Behind the square deck of a sea buoy runs a light rail. Two of these parts hold it, one near each end.

- Datum: the axis of an M12 deck rod, with y pointing to the rear. The part sits on the deck and is clamped there under a 37 mm washer.
- The deck's rear edge is at y = 45. The deck is 12.7 mm thick, with foam below it.
- The rail is 25.4 mm wide and lies on top at y = 140, held by an M6 screw.
- The part must not swing round its single rod.
- Load: the rail's weight, under 0.5 kg, and a hand leaning on it with 200 N at one arm.
- Salt spray and sun.
- Two a year.

One rod clamps the arm, so something else must stop it from turning. I add a second M6 hole at y = 51. A button screw there hangs its 10.5 mm head below the arm, 0.75 mm behind the deck's edge. After about 10° of swing the head meets the edge.

The rest is a flat strip, 38 mm wide and 178 long, with a 13.5 mm hole for the rod and a 6.6 mm hole for the rail. It is laser-cut from 6.35 mm aluminium, which needs no paint in spray, and tumbled so that its edges don't cut hands.

The weakest section is at the second hole. A 200 N hand acts 89 mm away: 17.8 N m on a modulus of 211 mm³, or 84 MPa. That is well under the yield of 6061-T6.

The part in FreeCAD (millimetres):

```python
"""Rack arm."""

import FreeCAD as App
import Part
from FreeCAD import Vector

RACK_W, RACK_T, RACK_REACH, RACK_STOP = 38, 6.35, 140, 51  # the nearer screw's head lies behind the deck's edge
CLEAR = {4: 4.5, 5: 5.5, 6: 6.6, 8: 9, 10: 11, 12: 13.5, 16: 17.5, 20: 22}

arm = Part.makeBox(RACK_W, RACK_REACH + RACK_W, RACK_T, Vector(-RACK_W / 2, -RACK_W / 2, 0))
arm = arm.makeFillet(3, [e for e in arm.Edges if e.BoundBox.ZLength > RACK_T / 2])

holes = [Part.makeCylinder(CLEAR[12] / 2, RACK_T + 2, Vector(0, 0, -1))]
for y in (RACK_REACH, RACK_STOP):
    holes.append(Part.makeCylinder(CLEAR[6] / 2, RACK_T + 2, Vector(0, y, -1)))

result = arm.cut(holes)
Part.show(result)
```
